Close the rear of a toy drone's box camera with this piece, which also carries the camera on its tilting mount. From the centre of its outer face, x left, y up, z forward, the case is 65 × 40 mm with a 1.4 mm wall that starts at z 1.6, and four posts inside it end at z 14 at (±25.8, ±13.4); a 2 mm mounting plate lies against the outside, fixed at (0, 11) and (0, -14.5), where a blocked tilt drive of 0.15 N m pulls with about 6 N. In the right side, sunk 0.4 mm, the case has a notch 12.8 mm wide from its rim to z 12.6, of which only a slot for a micro card with its underside at z 11.4 may stay open, and the camera's circuit board begins at x -30.4; the camera's lead, three wires of 0.8 mm at z 4.2, leaves through a notch in the middle of the case's top, 5 mm wide from the rim to z 5.6; 50,000 a year, outdoors in dry weather.

The case's notch for the card runs out at its rim, so the back can close it: a tongue 12.4 mm wide and 1.3 mm thick stands up to z 11.0 and leaves a slot 1.6 mm high.

The plate is 1.6 mm ABS. A lip 1.5 mm high just inside the case's wall locates it and covers the joint against dust. At the lead's notch it ends at z 3.1, 0.7 mm short of the wires, and the 2.5 mm above it stay open for them.

The case's posts end far from the back, so four hollow posts rise to meet them at z 14. Each is a well 4.4 mm wide with a 1.4 mm floor for the screw head. A 6 mm screw then reaches 4.6 mm into the case, and no screw of 20 mm is needed.

The mount's two screws get bosses 4.2 mm across, because 1.6 mm of plate gives a 2 mm screw only about two turns of thread. These would hold 6 N many times over, but they strip easily when the screw is tightened, and a loose screw works its way out under a pull that keeps reversing. With the mount's 2 mm plate taken off, a 6 mm screw has 4 mm of thread.

It is injection moulded in a plain two-part mould.

The part in CadQuery (millimetres):

```python
"""Camera back."""

import cadquery as cq

WALL = 1.4
DRAFT = 1
PEG_DRAFT = 0.6
PILOT, CLEAR, HEAD_ROOM, BOSS = 1.6, 2.2, 4.4, 4.2  # for 2 mm thread-forming screws
CAMERA_W = 65
CAMERA_H = 40
BACK_T = 1.6
CASE_SCREWS, CASE_JOINT = [(x, y) for x in (-25.8, 25.8) for y in (-13.4, 13.4)], 14
PANEL_DEPTH = 0.4
CARD_Z = 11.4
CARD_SLOT = 12.4
CRADLE_SCREWS = [(0, -14.5), (0, 11)]


def block(width, height, z0, z1, r):
    """A centred block from z0 to z1; r rounds its corners."""
    return (
        cq.Workplane("XY", origin=(0, 0, z0))
        .box(width, height, z1 - z0, centered=(True, True, False))
        .edges("|Z")
        .fillet(r)
    )


def pegs(points, z, d, length):
    """Pins, bosses or cored holes, d across where they start; they narrow by the draft."""
    return (
        cq.Workplane("XY", origin=(0, 0, z))
        .pushPoints(points)
        .circle(d / 2)
        .extrude(length, taper=PEG_DRAFT)
    )


back = block(CAMERA_W, CAMERA_H, 0, BACK_T, r=2.4).faces("<Z").edges().chamfer(0.5)

lip = WALL + 0.15
lip_w, lip_h = CAMERA_W - 2 * lip, CAMERA_H - 2 * lip
rim = block(lip_w, lip_h, BACK_T, BACK_T + 1.5, r=1.6).cut(block(lip_w - 2, lip_h - 2, 0, 5, r=0.8))

card_stop = (
    cq.Workplane("XY", origin=(PANEL_DEPTH + 1.3 / 2 - CAMERA_W / 2, 0, BACK_T))
    .rect(1.3, CARD_SLOT)
    .extrude(CARD_Z - 0.4 - BACK_T, taper=DRAFT)
)

back = (
    back.union(rim)
    .union(card_stop)
    .union(pegs(CASE_SCREWS, BACK_T, HEAD_ROOM + 2.1, CASE_JOINT - BACK_T))
    .union(pegs(CRADLE_SCREWS, BACK_T, BOSS, 3.6))
    .cut(pegs(CASE_SCREWS, 0, HEAD_ROOM, CASE_JOINT - WALL))
)

top = cq.Workplane("XY", origin=(0, 0, CASE_JOINT))
back = back.copyWorkplane(top).pushPoints(CASE_SCREWS).hole(CLEAR)
back = back.copyWorkplane(top).pushPoints(CRADLE_SCREWS).hole(PILOT)

result = back
```
